- Covers two toothed belts on the side of a robot's wrist.
- Datum: the machined rim on the wrist fork, a long round-ended face 346 x 134 mm, with an opening of 314 x 102 mm. Its end radii are centred on the two pulley axes, 212 mm apart.
- Fourteen M5 threads lie 59 mm from the line between the axes: five along each side, 53 mm apart, and two round each end. M5 x 25 screws are used.
- Pulleys and end washers reach 30.5 mm from their axes. The screws on the shaft ends stand 25.3 mm above the rim.
- Dust-tight with liquid sealant.
- A thick tool hose with hard rings, 90 mm across and 16 mm wide at the crest, rubs along the outside as the wrist moves, so nothing may catch it.
- 1,500 a year; removed to change belts.

The hose decides the outside: round edges and no screw heads. That needs depth for the heads and a thick rim, which a casting gives in one piece. It is sand-cast in A356, faced at the rim, drilled, counterbored and painted.

The cover is 34 mm high, with a 22 mm radius round its outer edge. The pocket is 27 mm deep, so the shaft-end screws clear its floor by 1.7 mm. It is 92 mm wide and rounded 12 mm at its floor, which leaves 12.9 mm beside the washers.

The rim is then 21 mm wide, and 16 mm of it bears on the fork, enough for the sealant and the screws. Each head sits below the surface on 14 mm of metal, in a milled counterbore 10 mm across. An M5 x 25 keeps 11 mm for its thread.

The hose sets that width. Its 16 mm rings bridge the counterbores; sliding along the edge, they would drop nearly 3 mm into cast recesses 20 mm across, and catch. Outside each head's seat 2.9 mm of wall is left, which runs out to a sharp lip on the round edge, so the lips are rounded to about 0.5 mm before painting.

The model, in FreeCAD:

```python
"""Belt cover. Its rim meets the fork at y = -134 and its outside faces -y; the pulley axes run along y, at x = 0 and x = -212."""

import math
import FreeCAD as App
import Part
from FreeCAD import Vector

CLEARANCE = 5.5
COUNTERBORE = 10


def polar(r, angle, at=(0, 0)):
    return at[0] + r * math.cos(math.radians(angle)), at[1] + r * math.sin(math.radians(angle))


Y = Vector(0, 1, 0)
CROSS_X = -212  # of the fork's cross shafts: belts 600-8M on pulleys of 22 teeth run at fixed centres
BELT_RIM = -134
BELT_LEG, BELT_POCKET = 67, 51  # half widths of the fork's rim and of its opening
BELT_COVER_SCREWS = ([(x, s * 59) for x in (CROSS_X, CROSS_X * 3 / 4, CROSS_X / 2, CROSS_X / 4, 0) for s in (1, -1)]
                     + [polar(59, a) for a in (-30, 30)] + [polar(59, a, (CROSS_X, 0)) for a in (150, 210)])
SCREW_HEAD = BELT_RIM - 14
BELT_COVER_TOP = -168


def belt_outline(half, y):
    a, b = Vector(CROSS_X, y, -half), Vector(0, y, -half)
    c, d = Vector(0, y, half), Vector(CROSS_X, y, half)
    return Part.Wire([
        Part.LineSegment(a, b).toShape(),
        Part.Arc(b, Vector(half, y, 0), c).toShape(),
        Part.LineSegment(c, d).toShape(),
        Part.Arc(d, Vector(CROSS_X - half, y, 0), a).toShape(),
    ])


def rounded_prism(half, y0, y1, radius):
    """The belt's outline extruded from y0 to y1, with the rim at y0 rounded."""
    solid = Part.Face(belt_outline(half, y0)).extrude(Y * (y1 - y0))
    rim = [e for e in solid.Edges if abs(e.CenterOfMass.y - y0) < 1e-3]
    return solid.makeFillet(radius, rim)


def belt_cover_body():
    return rounded_prism(BELT_LEG, BELT_COVER_TOP, BELT_RIM, 22)


def belt_cover_core():
    return rounded_prism(BELT_POCKET - 5, BELT_COVER_TOP + 7, BELT_RIM + 40, 12)


body = belt_cover_body()
core = belt_cover_core()

# The tool hose's rings, 16 wide, bridge the counterbores. Their lips are rounded to about 0.5, which isn't drawn
cuts = []
for x, z in BELT_COVER_SCREWS:
    cuts.append(Part.makeCylinder(COUNTERBORE / 2, SCREW_HEAD - BELT_COVER_TOP, Vector(x, BELT_COVER_TOP, z), Y))
    cuts.append(Part.makeCylinder(CLEARANCE / 2, BELT_RIM + 0.5 - SCREW_HEAD, Vector(x, SCREW_HEAD, z), Y))

result = body.cut(core).cut(cuts)
Part.show(result)
```
